Two leads enter a gripper through a hole in its plastic shell. Whenever the robot's wrist turns they are pulled sideways across the edge of that hole, thousands of times a day. This part protects them there.

- Hole: 9 × 15 mm with 3.5 mm corner radii, in a wall 2.4 mm thick. The top of the wall is flat round it, except along one long side: there the shell's edge begins to round off right at the hole, on a 3.6 mm radius.
- Leads: two, each 3.4 mm thick, lying side by side along the hole's short direction.
- They are pulled toward either end of the hole's long direction, down to nearly flat along the shell.
- Below the wall they run straight down to a tie, so they hardly slide.
- It must go in without tools or glue and stay in.
- Splashes, 0 to 50 °C.
- Quantity 2,000 a year.

A lead bent over a shell's edge kinks at one spot and breaks there. The cure is a mouth that sets the bend radius. It flares only along the hole's long direction, the way the leads are pulled, on a 7.5 mm radius through 72°. Flaring all round would need a wider hole.

The radius is still tight: 2.2 times a lead's thickness, where cables that flex all day usually get 7.5 times or more. That would be 25.5 mm, and a mouth some 40 mm long. In these leads fine-stranded wires lie loose in a sleeve, which bears more, but for how long is open: a bending test on them must show it before the part is made.

At the bottom the throat is 7.2 × 4.4 mm, close round two leads of 6.8 × 3.4 mm together. At the top it is 15 mm long.

I mould it in EPDM. Rubber is kind to the leads' sleeves, stands weather and grips the hole: the body is 0.1 mm larger than the hole on every side. It reaches 6 mm down, which gives the curve its length. A rim 0.8 mm wide and 1.2 mm high rests on the shell, stops the part from being pushed through and covers the gap. Slight draft on all faces lets it leave the mould.

The squeeze alone may not hold it. Moulded rubber of this size varies by some 0.2 mm across, which can take away the whole squeeze. So the body has a bead round each short end, right under the wall: 2.4 mm below the rim, and 0.5 mm proud of the hole. The smallest mouth still catches by 0.4 mm at each end. The beads slope back into the body below, so that a thumb still pushes it in, and the rubber gives enough for them to leave the mould. The long sides have none, since the shell rounds off beside one of them.

The part in CadQuery (millimetres):

```python
"""Lead mouth."""

import math
import cadquery as cq

MOULD_DRAFT = 1
LEAD_D = 3.4
SHELL_WALL = 2.4
MOUTH, MOUTH_DEPTH, MOUTH_RIM, MOUTH_GRIP = (9, 15, 3.5), 6, (0.8, 1.2), 0.1  # its hole in the shell; width and height of its rim
MOUTH_BEAD = (0.5, 2, 15)  # under the wall at each short end: how far it stands out past the hole, height and slope
MOUTH_THROAT, MOUTH_R, MOUTH_TURN = (7.2, 4.4), 7.5, 72  # the leads bend over this radius, through so many degrees


def polar(r, angle):
    return r * math.cos(math.radians(angle)), r * math.sin(math.radians(angle))


def rounded_rect(length, width, corner):
    return cq.Sketch().rect(length, width).vertices().fillet(corner).reset()


def drafted_block(length, width, corner, z_root, z_tip, draft=MOULD_DRAFT):
    """A block with round upright corners that narrows from z_root to z_tip."""
    root = cq.Plane(origin=(0, 0, z_root), xDir=(1, 0, 0), normal=(0, 0, 1 if z_tip > z_root else -1))
    return (
        cq.Workplane(root)
        .placeSketch(rounded_rect(length, width, corner))
        .extrude(abs(z_tip - z_root), taper=draft)
    )


def lead_mouth_outside():
    (length, width, corner), (rim, high), (proud, deep, slope) = MOUTH, MOUTH_RIM, MOUTH_BEAD
    return (
        drafted_block(length + 2 * rim, width + 2 * rim, corner + rim, high, 0)
        .union(drafted_block(length + 2 * MOUTH_GRIP, width + 2 * MOUTH_GRIP, corner + MOUTH_GRIP, 0, -MOUTH_DEPTH, MOULD_DRAFT / 2))
        .union(drafted_block(length, width + 2 * proud, corner, -SHELL_WALL, -SHELL_WALL - deep, slope))  # only its ends come out of the body, as beads
    )


def lead_mouth_inside():
    """It flares along Y, the way that the leads are drawn when they wind round the wrist."""
    (length, width), high = MOUTH_THROAT, MOUTH_DEPTH + MOUTH_RIM[1]
    sections = []
    for turn in range(0, MOUTH_TURN + 1, MOUTH_TURN // 4):
        near, up = polar(MOUTH_R, turn)
        flare = MOUTH_R - near
        z = high * up / polar(MOUTH_R, MOUTH_TURN)[1] - MOUTH_DEPTH
        section = rounded_rect(length + flare / 10 + up / 50, width + 2 * flare + up / 25, LEAD_D / 2 + flare / 4)
        sections.append(section.moved(cq.Location(cq.Vector(0, 0, z))))
    return cq.Workplane("XY").placeSketch(*sections).loft()


result = lead_mouth_outside().cut(lead_mouth_inside())
```
